In a motorised turntable the lid rests on standoffs round its rim and is also bolted to a bearing housing in the middle. The heights never agree exactly, and this part makes up the difference.

- Gap between housing and lid: 0.2 to 0.8 mm, measured on each machine; nominal 0.5.
- Housing top, centred on the spindle: 106 mm across, aluminium.
- Six M8 bolts pass from lid to housing on a 45 mm radius, 60° apart, and are fully tightened.
- The housing holds a pressed-in shaft seal, 62 mm outside, its back 0.5 mm below the top face.
- The spindle turns in the middle, 48 mm across. The lid's hole there is 51 mm.
- Fitted from above with the lid off, one per machine.

Six loose washers would fit the gap but could slide off while the lid is lowered. One ring stays put and supports the lid all round each bolt. It follows the housing's 106 mm edge and has six 9 mm holes for the M8 bolts.

The bore is 54 mm. That leaves 3 mm per side to the turning spindle, and covers the seal's rim by 4 mm, so the seal cannot work its way out.

The bolts clamp it hard and the gap must not settle, so it is metal: stainless shim stock, which needs no coating that would change its thickness. Laser cutting needs no tool, and the same outline serves every thickness from 0.2 to 0.8 mm. The fitter measures and picks; 0.5 mm is the nominal one.

The part in OpenSCAD (millimetres):

```openscad
// Lid shim. Picked from 0.2 to 0.8 thick, so that the lid lies on the seal housing and on its standoffs alike.

$fn = 192;

eps = 0.1;

lid_bolt_r = 45;
lid_bolts = 6;
shim = 0.5;
housing_r = 53;
shaft_hole = 54;
clear_m8 = 9;

module ring_of(radius, count, start = 0) {
    for (k = [0 : count - 1])
        rotate([0, 0, start + k * 360 / count])
            translate([radius, 0, 0])
                children();
}

difference() {
    cylinder(r = housing_r, h = shim);
    translate([0, 0, -eps])
        cylinder(d = shaft_hole, h = shim + 2 * eps);
    ring_of(lid_bolt_r, lid_bolts)
        translate([0, 0, -eps])
            cylinder(d = clear_m8, h = shim + 2 * eps);
}
```
